- Needed: 2,000 a year, five in each robot arm.
- Purpose: holds a toothed pulley against the shoulder of its 14 mm shaft. On four of the five it also keeps the belt from running off the outer side.
- Datum: the pulley's outer face. The pulley has a recess there, 21 mm across and 3 mm deep. The shaft ends 4 mm below the face and has an M5 thread.
- Four pulleys have a 37.06 mm rim, and the belt's back stands 1.7 mm above it. The fifth has a 56 mm rim and is guided elsewhere.
- The belt is 9 mm wide on a 9.5 mm face.
- At the tightest places a fixed cover lies 3 mm outside the datum, and nothing may touch it. An M5 button head is 2.75 mm high and 9.5 mm across.
- Speed up to 5,000 rpm, dry, light side force from the belt.

Only 3 mm lie between the pulley and the cover, so the screw's head has to sink into the cap. I turn the cap from C45, because steel can be thin both under the head and at the rim, and blacken it.

A spigot of 20.8 enters the recess and rests on its floor. The shaft ends 1 mm lower, so the screw clamps the pulley and not the shaft's end. A counterbore of 11 leaves a floor of 1.6 under the head, which then stands 1.35 out of the pulley's face and clears the cover by 1.65.

The rim is 43 across and 1.2 thick. That is 1.3 higher than the belt's back on the small pulleys. It stays 0.1 off the pulley's face, so that all the clamping goes through the spigot. Chamfers of 0.5 keep its edge from cutting the belt. On the large pulley the same cap only holds.

CAD program (FreeCAD, mm):

```python
"""Pulley cap. z runs outward along the shaft, and the pulley's outer face, the datum, lies at z = 9.5."""

import FreeCAD as App
import Part
from FreeCAD import Vector

LEAD_IN = 0.5
PLAY = 0.1
CLEARANCE = {3: 3.4, 4: 4.5, 5: 5.5, 6: 6.6, 8: 9, 10: 11, 12: 13.5, 16: 18}

PULLEY_FACE = 9.5
start, end = 6.5, 10.8
shoulder = PULLEY_FACE + PLAY
hub_r = (21 - 2 * PLAY) / 2
flange_r = 43 / 2
# holds a pulley on its shaft, and is the belt's outer flange
PULLEY_CAP = [
    (0, start),
    (hub_r - LEAD_IN, start),
    (hub_r, start + LEAD_IN),
    (hub_r, shoulder),
    (flange_r - LEAD_IN, shoulder),
    (flange_r, shoulder + LEAD_IN),
    (flange_r, end - LEAD_IN),
    (flange_r - LEAD_IN, end),
    (0, end),
]
CAP_FLOOR = 1.6


def spun(profile):
    """A profile (r, z) turned about the z axis."""
    points = [Vector(r, 0, z) for r, z in profile]
    face = Part.Face(Part.makePolygon(points + points[:1]))
    return face.revolve(Vector(0, 0, 0), Vector(0, 0, 1), 360)


length = end - start
cap = spun(PULLEY_CAP)

# screw hole
hole = Part.makeCylinder(CLEARANCE[5] / 2, length + 2, Vector(0, 0, start - 1))
counterbore = Part.makeCylinder(11 / 2, length - CAP_FLOOR + 1, Vector(0, 0, start + CAP_FLOOR))
cap = cap.cut(hole).cut(counterbore)

result = cap
Part.show(result)
```
